Design the foot that holds light rods upright over a board's LEDs, behind a module cage. A finger pushes it down into place; a firm pull frees it. Datum (mm): x from the foot's middle, y back from the cage's rear face, z from the board.
- Rods: 1.6 round, at y 7, up to four at 2.4 pitch. Each ends at z 1.65; its collar, 2.2 round, rests on the foot at z 10.15.
- LEDs: 1.1 high, under the rods. They must take no load, and stray light must be kept in.
- The cage offers two bars, z 4.45 to 6.25, their near faces at y 1.02, reaching from x ±1.73 to ±4.4. A leg at its inner end, x ±1.73 to ±1.98, ties each to the rear face. In front of the bars the rear face is open, but for the legs' roots, from x ±1.28 to ±5.98, z 2.95 to 7.25.

Flame-retardant, −55 to +85 °C. 400,000 a year.

Black flame-retardant PA6 stops light and can flex in a snap, and injection moulding suits the volume.

The body is a block of 16 x 4.4 x 9.9 mm with four sockets. Each has four crush ribs that are 0.2 mm tight on the rod, so the rod touches little plastic and keeps air round it. Two studs and two stems reach the board, so the finger's push goes there and the LEDs stay free.

To keep stray light in, the block reaches 1.4 mm further down than the rods. A block that ends level with them stays 0.55 mm above the LEDs and is open below on all sides, so light escapes sideways and into neighbouring sockets. Here each LED has a bay of its own, 1.9 mm wide and 3 mm from front to back, of which a stem takes 0.3 mm at the front of the middle two. The walls are 0.6 mm thick in front and behind, 0.5 mm between the bays, and 0.7 mm toward the end holes, which are open to the top. They stay 0.25 mm off the board, so that only the studs and stems stand on it; that low slit is the one way out left below.

A bridge reaches toward the cage and carries three hooks that hang close behind its rear face. The outer two lie in front of the bars and have teeth that snap 0.3 mm under them, giving way into the openings. The backs of the teeth slope, so a pull releases them. With a 0.9 mm hook and a 3.2 mm lever the strain is about 4%: right for a few fittings, and to be tested.

The mould opens straight up and down. Two windows in the bridge let it form the backs of the teeth without slides.

The part in CadQuery (millimetres):

```python
"""Holder. About the middle of its bays' ceiling, which is at the brief's y 7 and z 1.65.

L and LEG_Y count back from the cage's mouth; ARM_Z, HOLDER_Z and BRIDGE_Z count up
from the underside of the cage's floor, which lies STANDOFF above the board.
"""

from math import radians, tan
import cadquery as cq

L = 88
LAP = 0.02
ARM_Z = 4
STANDOFF = 0.45
LEAD_IN = 0.4  # chamfer on the tips of the hooks
LEG_Y = 95
HOLDER_W, HOLDER_D, HOLDER_H, HOLDER_R, DRAFT = 16, 4.4, 8.5, 1.8, 1
HOLDER_Z = 1.2  # sockets and pipe end 0.55 above a board LED that is 1.1 high
BAY_W, BAY_D, BAY_H = 1.9, 3, 1.4  # the block reaches on down round each LED, and stays 0.25 off the board
STUD_W, STUD_D, STUD_Y = 1.6, 0.9, 1.35  # it stands on the board on two studs behind
STEM_W, STEM_L, STEM_PITCH = 1.2, 2.4, 3.4  # and on two stems in front
SOCKETS, SOCKET_PITCH, SOCKET_D = 4, 2.4, 1.72
RIBS, RIB_D, RIB_L, RIB_LEAD, RIB_BORE = 4, 0.6, 1.2, 0.8, 1.4  # crush ribs in each socket, 0.2 tight on the pipe
END_HOLE_D, END_HOLE_PITCH = 1.4, 12
BRIDGE_W, BRIDGE_H, BRIDGE_Z, CHEEK_T, CHEEK_L = 9.5, 1.2, 6.8, 1.25, 2
HOOKS, HOOK_W, HOOK_T, HOOK_H, HOOK_DRAFT = 3, 2.6, 0.9, 4.1, 2
TOOTH_W, TOOTH, TOOTH_BACK, HOOK_PLAY = 1.2, 0.32, 0.3, 0.1  # a tooth on each outer hook snaps under its arm
HOLDER_PARTING = BRIDGE_Z - HOLDER_Z
HOOK_X, HOOK_BACK = (BRIDGE_W - HOOK_W) / 2, L + HOOK_PLAY + HOOK_T


def row(count, pitch):
    return [(i - (count - 1) / 2) * pitch for i in range(count)]


def tooth_windows():
    """The openings in a holder's bridge, through which the mould forms the backs of the teeth."""
    crest = ARM_Z - HOOK_PLAY - TOOTH_BACK - HOLDER_Z
    hook = HOOK_BACK - LEG_Y - (HOLDER_PARTING - crest) * tan(radians(HOOK_DRAFT))
    height = HOLDER_H - crest
    spread = 2 * height * tan(radians(HOOK_DRAFT))
    # Drawn at the wide top, narrowing down to the crest
    return (
        cq.Workplane("XY", origin=(0, 0, HOLDER_H))
        .pushPoints([(hand * HOOK_X, hook + TOOTH_W / 2) for hand in (-1, 1)])
        .rect(TOOTH_W - HOOK_PLAY + spread, TOOTH_W + spread)
        .extrude(-height, taper=HOOK_DRAFT)
    )


parting = cq.Plane(origin=(0, 0, HOLDER_PARTING))
above, below = HOLDER_H - HOLDER_PARTING, -HOLDER_PARTING
back, tip, catch, board = HOOK_BACK - LEG_Y, HOLDER_PARTING - HOOK_H, ARM_Z - HOOK_PLAY - HOLDER_Z, -HOLDER_Z - STANDOFF

body = cq.Sketch().rect(HOLDER_W, HOLDER_D).vertices().fillet(HOLDER_R).reset()
holder = cq.Workplane(parting).placeSketch(body).extrude(above, taper=DRAFT)
holder = holder.union(cq.Workplane(parting).placeSketch(body).extrude(below - BAY_H, taper=DRAFT))

# A bay for each LED keeps its light in; drawn at the wide lower end, narrowing up to the socket
bays = (
    cq.Workplane("XY", origin=(0, 0, -BAY_H))
    .pushPoints([(x, 0) for x in row(SOCKETS, SOCKET_PITCH)])
    .rect(BAY_W, BAY_D)
    .extrude(BAY_H, taper=DRAFT / 2)
)
holder = holder.cut(bays)

# The bridge reaches to the rear wall, and its hooks hang between the wall and the arms
bridge = (
    cq.Workplane(parting)
    .pushPoints([(0, (back - HOOK_T) / 2)])
    .rect(BRIDGE_W, HOOK_T - back)
    .extrude(BRIDGE_H, taper=DRAFT)
)
cheek_d = HOLDER_D / 2 + CHEEK_L
hooks = (
    cq.Workplane(parting)
    .pushPoints([(x, back - HOOK_T / 2) for x in row(HOOKS, HOOK_X)])
    .rect(HOOK_W, HOOK_T)
    .pushPoints([(x, -cheek_d / 2) for x in row(2, BRIDGE_W - CHEEK_T)])
    .rect(CHEEK_T, cheek_d)
    .extrude(-HOOK_H, taper=HOOK_DRAFT)
)
holder = holder.union(bridge).union(hooks)
tips = cq.selectors.BoxSelector((-HOLDER_W, back - HOOK_T, tip - LAP), (HOLDER_W, back, tip + LAP))
holder = holder.edges("|Y").edges(tips).chamfer(LEAD_IN)
holder = holder.cut(tooth_windows())
for hand in (-1, 1):
    tooth = (
        cq.Workplane("YZ", origin=(hand * HOOK_X, 0, 0))
        .polyline([
            (back - HOOK_T / 2, tip),
            (back, tip),
            (back + TOOTH, catch - TOOTH_BACK),
            (back, catch),
            (back - HOOK_T / 2, catch),
        ])
        .close()
        .extrude(TOOTH_W / 2, both=True)
    )
    holder = holder.union(tooth)

# The board takes the finger that presses it home
stems = (
    cq.Workplane(parting)
    .pushPoints([(x, -HOLDER_D / 4 - STEM_L / 2) for x in row(2, STEM_PITCH)])
    .rect(STEM_W, STEM_L)
    .extrude(board + below, taper=DRAFT)
)
studs = (
    cq.Workplane("XY")
    .pushPoints([(x, STUD_Y) for x in row(2, END_HOLE_PITCH)])
    .rect(STUD_W, STUD_D)
    .extrude(board, taper=DRAFT)
)
holder = holder.union(stems).union(studs)

# Sockets and end holes; the pipe touches only the ribs, so that air stays round it
for depth in (above, below - BAY_H):
    holes = (
        cq.Workplane(parting)
        .pushPoints([(x, 0) for x in row(SOCKETS, SOCKET_PITCH)])
        .circle(SOCKET_D / 2)
        .pushPoints([(x, 0) for x in row(2, END_HOLE_PITCH)])
        .circle(END_HOLE_D / 2)
        .extrude(depth, taper=-DRAFT / 2)
    )
    holder = holder.cut(holes)
rib = (
    cq.Workplane("XZ")
    .polyline([
        (0, 0),
        (RIB_D / 2, 0),
        (RIB_D / 2, RIB_L),
        (RIB_D / 2 - RIB_D / 3, RIB_L + RIB_LEAD),
        (0, RIB_L + RIB_LEAD),
    ])
    .close()
    .revolve(360, (0, 0), (0, 1))
    .val()
)
for x in row(SOCKETS, SOCKET_PITCH):
    ribs = (
        cq.Workplane("XY", origin=(x, 0, HOLDER_PARTING))
        .polarArray((RIB_BORE + RIB_D) / 2, 180 / RIBS, 360, RIBS)
        .eachpoint(lambda loc: rib.moved(loc), useLocalCoordinates=True)
    )
    holder = holder.union(ribs)

result = holder
```
